This part ties a small air manifold to the wrist of an exercise glove. Datum: the cloth's outer face, at the middle of the manifold, with y toward the fingers.

The air chamber is 47 x 7 mm, centred at y = 1.5, and rests 2 mm above the datum. A cover with an oval rim, 62 x 35 mm, comes down to the same height; its inner wall lies just over 29 mm out at y = 4. The cover has two posts for 2.2 mm tapping screws at x = ±18, y = -7, ending 3.5 mm up.

A soft 7 mm hose leaves to the rear at x = -3.8, its axis 5.7 mm up, and may be tugged with 30 N. A tooth in the cover bites 0.6 mm into it from above, at y = -16.3. The cloth lies only under the front edge and a tongue from x = 5.5 to 15 that reaches y = -14. On the hand it stays flat only from about x = 2 to 19, and falls away on both sides. The cover must come off for service. 30,000 a year.

The base is sewn to the flat cloth before any other hard part is mounted, so it is a flat ABS plate, 2 mm thick, with the cover's own outline. Three groups of four needle holes lie where there is cloth: two near the front edge and one on the tongue.

The cover's screws come from below, clear of the cloth, so the manifold opens without unpicking a seam. Their heads sink into 5 mm recesses, 2 mm deep, under raised bosses that meet the cover's posts at 3.5 mm.

Ribs 1.5 mm high box in the air chamber with 0.1 mm of play on each side, and two more stand just inside the cover's wall and centre it. At the rear edge a small tooth bites 0.6 mm into the hose, so part of a tug goes into the plate before it reaches the hose's joint. How much it holds has to be tested. Everything draws straight, so a two-plate mould does it.

CAD program (build123d, mm):

```python
"""Manifold base. Sewn on the cuff before all else, with its two screws clear of the cloth; its ribs locate the air chamber and the cover."""

from build123d import *

NEEDLE_D = 1.2
TACK = (3.6, 2.2)
HOSE_D = 7
RIM = [(0, 18), (13, 17.3), (24, 15), (30, 10), (31, 3), (27.5, -5), (20, -12.5), (10, -16.5), (0, -17.3)]
INLAY = [(0, 11), (7, 10.7), (12.5, 9.7), (15.3, 7.7), (16, 4.5), (14.5, 0.5), (11, -2.5), (5.5, -4.2), (0, -4.7)]
BASE_T = 2
PORT_Z = 5.7
REAR_PORT = 3.8
HOSE_GRIP, HOSE_GRIP_Y = 0.6, -16.3  # a tooth in the base and one in the cover bite so deep into the hose
CHAMBER = (47, 7, 6.4)
CHAMBER_Y = 1.5
MANIFOLD_SCREWS = [(-18, -7), (18, -7)]
MANIFOLD_TACKS = [(7.5, 14), (15, 12), (10.2, -9.5)]  # four needle holes each
FIT = 0.1


def lathe(profile):
    """A solid about z from (radius, z) points, closed along the axis."""
    with BuildPart() as body:
        with BuildSketch(Plane.XZ):
            Polygon((0, profile[0][1]), *profile, (0, profile[-1][1]), align=None)
        revolve(axis=Axis.Z)
    return body.part


def manifold_outline(share, z, inset=0):
    """The cover's outline, that share of the way from its rim to the inlay in its top; the base takes the rim, share 0."""
    half = [Vector(a) + (Vector(b) - Vector(a)) * share + (Vector(b) - Vector(a)).normalized() * inset for a, b in zip(RIM, INLAY)]
    points = [(p.X, p.Y, z) for p in half] + [(-p.X, p.Y, z) for p in half[-2:0:-1]]
    return Face(Wire([Edge.make_spline(points[::-1], periodic=True, parameters=list(range(len(points) + 1)))]))


def hose_tooth(side):
    """Above (1) or below (-1) the hose."""
    height = 1.2
    return Pos(-REAR_PORT, HOSE_GRIP_Y, PORT_Z + side * (HOSE_D / 2 - HOSE_GRIP + height / 2)) * Box(4, 1.2, height, mode=Mode.PRIVATE)


with BuildPart() as base:
    extrude(manifold_outline(0, 0), BASE_T, dir=(0, 0, 1))
    with BuildSketch(Plane.XY.offset(BASE_T)):
        with Locations((0, CHAMBER_Y)), GridLocations(CHAMBER[0] + 2 * FIT + 1.2, 0, 2, 1):
            Rectangle(1.2, 4)
        with Locations((0, CHAMBER_Y)), GridLocations(28, CHAMBER[1] + 2 * FIT + 1.2, 2, 2):
            Rectangle(4, 1.2)
        with Locations((0, 4)), GridLocations(57, 0, 2, 1):
            Rectangle(1.2, 4)
    extrude(amount=1.5)
    add(hose_tooth(-1))
    for x, y in MANIFOLD_SCREWS:
        add(Pos(x, y) * lathe([(3.9, BASE_T), (3.6, BASE_T + 1.5)]))
        add(Pos(x, y) * lathe([(2.5, 0), (2.4, BASE_T), (1.25, BASE_T), (1.25, BASE_T + 1.5)]), mode=Mode.SUBTRACT)
    with Locations(*MANIFOLD_TACKS), GridLocations(TACK[0], TACK[0], 2, 2):
        Cylinder(NEEDLE_D / 2 + 0.1, 2 * BASE_T, mode=Mode.SUBTRACT)

result = base.part
```
